A spray bar is a plastic trough that feeds two nozzles with pesticide mix at up to 3 bar; every bar is leak-tested at 6 bar. This part closes it and joins it to its hanger. From the middle of the trough's rim, the rim runs level for 130 mm each way, then falls at 50° and ends at 152 mm. At the level part of its rim, the trough is 25 mm wide outside and 20 mm inside; its sides draw in by 1° downward. The hanger is a tube of 19.05 mm with a 15.85 mm bore, standing up at the middle. Inside it a hose nipple's collar faces down at a height of 28.5 mm; its nose below is 9.9 mm across and 12 mm long, with an O-ring of 1.5 mm section in a 7.6 mm groove. It must unplug by a pull. 1,200 a year are needed.

The joint has to hold pressure all round, so I mould the lid in glass-filled nylon and weld it to the trough ultrasonically. A tongue 1.4 mm thick, which thins to 0.9 mm along its sides at the low ends, reaches 2 mm into the trough and overlaps its wall by 0.25 mm; that overlap melts into a shear joint. With a square edge the tongue would be 0.25 mm too wide on each side to enter the trough, and nothing would centre the lid before it melts. So the tongue's last 0.5 mm is stepped in by 0.4 mm all round. That leaves its tip 0.15 mm clear of the wall on each side, and 0.5 mm thick where it is thinnest. The lid goes straight down, so the tip enters at the two slopes first and centres the lid there; then the 1.5 mm above the step melts. In the leak test that weld carries 0.6 × 20 / 2 = 6 N per mm on each side, or 4 MPa.

The lid is 2.5 mm thick. Taken as a strip over the 20 mm gap, at 3 bar it sees 0.3 × 20² / 8 = 15 N mm per mm, or 14 MPa, and twice that in the leak test.

A boss 26 mm high goes up into the hanger tube, where it is bonded. It tapers from 15.7 to 15.2 mm so that it leaves the mould. The hole is cored at 8.8 mm, then drilled and reamed to 10 mm, because the O-ring needs a truer bore than the mould gives. A 0.5 mm chamfer leads the ring in, and below it the boss's wall stays at least 2.6 mm.

CAD program (FreeCAD, mm):

```python
"""Bar lid. z = 0 is its upper face, 2.5 mm above the trough's rim."""

import math
import FreeCAD as App
import Part
from FreeCAD import Vector

LEAD_IN = 0.5
STEM_SPIGOT = 15.7
BAR_W, BAR_H, BAR_WALL, BAR_KNEE, BAR_SLOPE, BAR_DROP, BAR_DRAFT = 25, 11, 2.5, 131, 50, 33, 1
NOZZLE_X = 141
NOZZLE_BOSS = (20, 8)
LID_SPIGOT, LID_BORE, LID_PORT = 26, 8.8, 10  # cored, then reamed for the fitting's O-ring
TONGUE_T, TONGUE_H, WELD_SHEAR = 1.4, 2, 0.25  # a shear joint all round, which melts this far into the trough's wall
TONGUE_STEP = (0.4, 0.5)  # width and height of the step round the tongue's tip, which centres the lid before it melts


def tan(angle):
    return math.tan(math.radians(angle))


def profile(corners):
    """A closed face through the corners."""
    return Part.Face(Part.makePolygon([*corners, corners[0]]))


def bore(d, depth, place):
    """A hole that goes down from the place; the floor is flat."""
    return Part.makeCylinder(d / 2, depth, place - Vector(0, 0, depth))


def lead_in(d, place):
    """Chamfers the mouth of the bore that goes down from the place."""
    return Part.makeCone(d / 2 - LEAD_IN, d / 2 + LEAD_IN, 2 * LEAD_IN, place - Vector(0, 0, 2 * LEAD_IN))


def bar_back(inset=0, drop=BAR_DROP):
    """The bar's back from end to end, as far down as drop: level, then sloping."""
    knee = BAR_KNEE - inset * tan(BAR_SLOPE / 2)
    half = [(knee, -inset), (knee + (drop - inset) / tan(BAR_SLOPE), -drop)]
    return [*((-x, z) for x, z in reversed(half)), *half]


def bar_flanks(inset):
    """The bar's width, which narrows downward by its draft."""
    y, low, length = BAR_W / 2 - inset, BAR_DROP + 20, 2 * BAR_KNEE
    corners = [(y + 5 * tan(BAR_DRAFT), 5), (y - low * tan(BAR_DRAFT), -low), (low * tan(BAR_DRAFT) - y, -low), (-y - 5 * tan(BAR_DRAFT), 5)]
    return profile([Vector(-length, y, z) for y, z in corners]).extrude(Vector(2 * length, 0, 0))


def bar_end():
    return bar_back(BAR_WALL, BAR_DROP - 4)[-1][0]


def bar_form(inset):
    """The trough up to well above its rim: outside at inset 0, the duct at the wall's thickness."""
    end, heel, floor = bar_end() - inset, NOZZLE_X - NOZZLE_BOSS[0] / 2 - 2 + inset, inset - BAR_DROP
    half = [(BAR_KNEE - 12 + inset / 2, inset - BAR_H), (heel, floor), (end, floor), (end + 0.7, 5)]
    corners = [*half, *((-x, z) for x, z in reversed(half))]
    form = profile([Vector(x, -BAR_W, z) for x, z in corners]).extrude(Vector(0, 2 * BAR_W, 0))
    return form.common(bar_flanks(inset))


def under_back(inset):
    """All that lies under the bar's back, sunk by inset."""
    return profile([Vector(x, -100, z) for x, z in bar_back(inset, 120)]).extrude(Vector(0, 200, 0))


def lid_blank():
    """As moulded, with a cored hole through the spigot."""
    inside, (wide, high) = BAR_WALL + TONGUE_T - WELD_SHEAR, TONGUE_STEP
    step = under_back(BAR_WALL + TONGUE_H - high).cut(bar_form(BAR_WALL - WELD_SHEAR + wide))

    length, width, height = 2 * (bar_end() - inside), BAR_W - 2 * inside, 4 * BAR_DROP
    tongue = bar_form(BAR_WALL - WELD_SHEAR).common(under_back(BAR_WALL / 2))
    tongue = tongue.cut(under_back(BAR_WALL + TONGUE_H)).cut(step)
    tongue = tongue.cut(Part.makeBox(length, width, height, Vector(-length / 2, -width / 2, -height / 2)))

    lid = bar_form(0).common(under_back(0)).cut(under_back(BAR_WALL))
    lid = lid.fuse(tongue).removeSplitter()
    lid = lid.fuse(Part.makeCone(STEM_SPIGOT / 2, STEM_SPIGOT / 2 - 0.25, LID_SPIGOT)).removeSplitter()
    return lid.cut(Part.makeCone(LID_BORE / 2, LID_BORE / 2 + 0.25, LID_SPIGOT + BAR_WALL, Vector(0, 0, -BAR_WALL)))


lid = lid_blank()
lid = lid.cut(bore(LID_PORT, LID_SPIGOT + BAR_WALL, Vector(0, 0, LID_SPIGOT)))
lid = lid.cut(lead_in(LID_PORT, Vector(0, 0, LID_SPIGOT)))

result = lid.removeSplitter()
Part.show(result)
```
